Twenty a year of a short crosspiece that ties two frame rails of a cargo drone together and carries the front feet of its engine. The rails' inner faces are 420 mm apart. Take the middle as datum. Plates lie on top and underneath, 40 mm apart, and are bolted through this piece by vertical M6 at ±168 and ±195 mm. The engine's two rubber mounts, 30 mm across, stand on top at ±100, each held by an M8 bolt from below. A fuel tank hangs from the bolts at ±168. In a 3 g landing each mount presses down with 130 N, and each tank bolt pulls down with 180 N. M6 bolts come with 10 mm crush sleeves, M8 with 12 mm. It is exposed to weather and spilt kerosene.

Loads are small. Taking the rails' faces as supports, the moment between the mounts is 130 x 110 + 180 x 42 N mm, or 22 N m. In a 40 x 40 x 2 tube of 6061-T6 with its M8 holes that makes about 8 MPa. The 40 mm between the plates sets the height, so square tube of that size fits without packing, and kerosene doesn't harm it.

It is sawn to 420 mm, to butt against both rails, and drilled in a jig. All six sleeves enter from the top: 10.2 mm holes for the M6, 12.2 mm for the M8. The bottom wall is drilled only for the bolts, at 6.6 and 9 mm, and carries the sleeves' lower ends. The plates and the 30 mm mounts cover the larger holes, so every bolt clamps over a full face. The tube is clear anodised.

CAD program (FreeCAD, mm):

```python
"""Front cross member."""

import FreeCAD as App
import Part
from FreeCAD import Vector

TUBE, TUBE_WALL = 40, 2
HALF = TUBE / 2
RAIL_X = 230
CROSS_L = 2 * RAIL_X - TUBE
GUSSET_STEM = (35, 62)
SLEEVE_D = {6: 10, 8: 12}
SLEEVE_PLAY = 0.2
FRONT_FEET = 100
CLEAR = {3: 3.4, 4: 4.5, 5: 5.5, 6: 6.6, 8: 9}  # ISO 273 medium


def frame_tube(length, sleeved):
    """40 x 40 x 2 tube along x; the near wall passes each sleeve, the far wall only its bolt."""
    bore = TUBE - 2 * TUBE_WALL
    outer = Part.makeBox(length, TUBE, TUBE, Vector(-length / 2, -HALF, -HALF))
    inner = Part.makeBox(length, bore, bore, Vector(-length / 2, -bore / 2, -bore / 2))
    tube = outer.cut(inner)
    for x, bolt in sleeved:
        tube = tube.cut(Part.makeCylinder(CLEAR[bolt] / 2, TUBE, Vector(x, 0, -HALF)))
        tube = tube.cut(Part.makeCylinder((SLEEVE_D[bolt] + SLEEVE_PLAY) / 2, HALF, Vector(x, 0, 0)))
    return tube.removeSplitter()


# Where crush sleeves enter the tube from +z, and their bolts: (x, bolt)
FRONT_MOUTHS = [(s * (RAIL_X - x), 6) for s in (-1, 1) for x in GUSSET_STEM] + [(s * FRONT_FEET, 8) for s in (-1, 1)]


def make_front_cross_member():
    return frame_tube(CROSS_L, FRONT_MOUTHS)


result = make_front_cross_member()
Part.show(result)
```
